This is the upper case of a vacuum pump. It joins the chamber and holds the rotor's upper magnetic bearing on the axis. Heights in mm from its lower face.

Top: ISO-K 100 flange (130 outside, 12 thick, 102 bore, 2 mm claw groove), face no higher than 143. Bottom: a spigot 140.94 across and 7.3 high with an O-ring, four M5 screws reaching 13 in on a 150 circle, two 6 mm dowels standing 8.5 at radius 76. Inside: rings 140.9 across, whose top shoulder at 86.8 carries a 2 mm elastomer ring to be squeezed to 1.5. The rotor is 130 across up to 97.5, then 43 up to 102.5.

The bearing post has a 30 mm flange with its top at 112.2 and a 12 mm spigot ending at 125.2, tapped M5. It pushes up with 68 N and must be set for height and squareness from above. Block little gas. Loads: 1 bar, and 2,600 Nm in a seizure. We need 3,000 a year.

The post must stay on the axis while gas passes round it, so the bearing support is part of the housing: a 36 mm hub on three arms, each 5 mm wide and 15.5 mm tall. Under 68 N such arms give only about 0.001 mm, and about 65 cm² of the inlet stays open.

I turn the piece from 6061-T6, with the main bore and the hub's 12 mm seat on one axis, then mill the windows with 6.5 mm corners for the cutter. The 141 mm bore ends in a step at 88.3, which squeezes the elastomer ring to 1.5 mm. A chamfer 2 mm high at the mouth leads the O-ring in.

The hub has a central hole for an M5 screw that pulls the post up and four M4 threads at 11 mm radius for screws that push it down. Tightened against each other, they set height and tilt and lock both. Dowel holes are 6.2 mm, so the spigot does the centring and the dowels only work in a seizure.

The part in CadQuery (millimetres):

```python
"""Housing."""

from math import cos, radians, sin, tan
import cadquery as cq

BODY_R, BASE_H, BAND_H, HOUSING_H = 82, 54, 38, 143
HOUSING_Z = BASE_H + BAND_H
EDGE = 0.4
BORE_R = 70.5
BOLT_R, BOLT_ANGLES = 75, (45, 135, 225, 315)
DOWELS = [(-76, 0), (76, 0)]
DOWEL_HOLE = (6.2, 9.5)
SEAL_LEAD, SEAL_LEAD_H = 1.1, 2  # chamfer that leads in the case's O-rings, which their grooves stretch by 1%
TAPS = {3: (0.5, 6.5), 4: (0.7, 9.5), 5: (0.8, 14.5), 8: (1.25, 16)}  # pitch and depth of blind threads
NECK_R, SHOULDER_Z, NECK_Z = 57, 88, 115.5
FLANGE_R, FLANGE_T, INLET_R = 65, 12, 51  # ISO-K 100
CLAW_R, CLAW_DEPTH, RIM_GROOVE_R, RIM_GROOVE_Z = 62.5, 2, 1.5, HOUSING_H - 4.5  # ISO-K 100
ARMS, ARM_W, ARM_Z, ARM_TOP, WINDOW_CORNER = 3, 5, 113.5, 129, 6.5
HUB_R, HUB_TOP, HUB_CONE, HUB_SEAT, HUB_CBORE, JACK_R, JACK_CBORE = 18, 136, 5, 13, 6, 11, 12
JACK_ANGLES = (0, 90, 180, 270)  # the jack screws set the post's height and square it
BAND_TOP = 47
SHEET = 0.5
SPACER_R = 65.8
REBATE_H = 1.2
TALL, MEDIUM, SHORT = 14.5, 11.5, 8  # a stack is matched to its height within 0.15
SPACERS = (TALL, SHORT, SHORT, MEDIUM, MEDIUM, TALL, SHORT)
STACK_TOP = BASE_H + BAND_TOP + sum(SPACERS) + SHEET * (len(SPACERS) - 1)
STEP_Z = STACK_TOP - REBATE_H + 1.5 - HOUSING_Z  # squeezes the 2 mm stack ring by a quarter
POST_SPIGOT_R = 6


def around(r, angles=BOLT_ANGLES):
    return [(r * cos(radians(a)), r * sin(radians(a))) for a in angles]


def outline(points):
    """A sketch through (x, y) or (x, y, corner radius)."""
    corners = [p[:2] for p in points]
    sketch = cq.Sketch().polygon(corners + corners[:1])
    for x, y, r in (p for p in points if any(p[2:])):
        sketch = sketch.reset().vertices(cq.selectors.NearestToPointSelector((x, y, 0))).fillet(r)
    return sketch.reset()


def turned(points):
    """Revolves the section about the Z axis."""
    return cq.Workplane("XZ").placeSketch(outline(points)).revolve(360, (0, 0, 0), (0, 1, 0))


def bore(body, points, d, depth, z=0):
    """Blind holes that go up from the height z."""
    plane = cq.Workplane("XY", origin=(0, 0, z))
    return body.cut(plane.pushPoints(points).circle(d / 2).extrude(depth))


def tapped(body, points, d):
    """Blind threads, drilled three pitches deeper."""
    pitch, depth = TAPS[d]
    body = bore(body, points, d, depth)
    return bore(body, points, round(d - pitch, 1), depth + 3 * pitch)


HOUSING_OUT = [(BODY_R - EDGE, 0), (BODY_R, EDGE), (BODY_R, SHOULDER_Z, 8), (NECK_R, NECK_Z, 4), (NECK_R, HOUSING_H - FLANGE_T),
               (FLANGE_R, HOUSING_H - FLANGE_T), (FLANGE_R, HOUSING_H - EDGE), (FLANGE_R - EDGE, HOUSING_H)]
HOUSING_IN = [(BORE_R + SEAL_LEAD, 0), (BORE_R, SEAL_LEAD_H), (BORE_R, STEP_Z), (SPACER_R, STEP_Z), (SPACER_R, ARM_Z - 16), (INLET_R, ARM_Z)]
CLAW_GROOVE = [(r, HOUSING_H - FLANGE_T + z, z / 4) for r, z in ((NECK_R, 0), (CLAW_R, 0), (CLAW_R, CLAW_DEPTH), (NECK_R, CLAW_DEPTH))]


def inlet_windows():
    return (
        cq.Workplane("XY", origin=(0, 0, ARM_Z))
        .circle(INLET_R)
        .circle(HUB_R)
        .extrude(ARM_TOP - ARM_Z)
        .polarArray(INLET_R, 0, 360, ARMS)
        .rect(2 * INLET_R - HUB_R, ARM_W)
        .cutBlind(ARM_TOP - ARM_Z)
        .edges("|Z")
        .fillet(WINDOW_CORNER)
    )


hub = [(0, ARM_Z), (0, HUB_TOP), (HUB_R - HUB_CONE * tan(radians(30)), HUB_TOP), (HUB_R, HUB_TOP - HUB_CONE), (HUB_R, ARM_TOP)]
inside = HOUSING_IN + hub + [(INLET_R, ARM_TOP), (INLET_R, HOUSING_H)]
rim_groove = cq.Workplane("XZ").moveTo(FLANGE_R, RIM_GROOVE_Z).circle(RIM_GROOVE_R).revolve(360, (0, 0, 0), (0, 1, 0))

housing = turned(HOUSING_OUT + inside[::-1]).cut(turned(CLAW_GROOVE)).cut(rim_groove).cut(inlet_windows())
housing = bore(housing, [(0, 0)], 2 * POST_SPIGOT_R, HUB_SEAT, ARM_Z)

hub_face = cq.Workplane("XY", origin=(0, 0, HUB_TOP))
housing = housing.copyWorkplane(hub_face).pushPoints([(0, 0)]).cboreHole(5.5, 9.5, HUB_CBORE)
housing = housing.copyWorkplane(hub_face).pushPoints(around(JACK_R, JACK_ANGLES)).cboreHole(4, 4.5, JACK_CBORE)

housing = tapped(housing, around(BOLT_R), 5)
housing = bore(housing, DOWELS, *DOWEL_HOLE)

result = housing
```
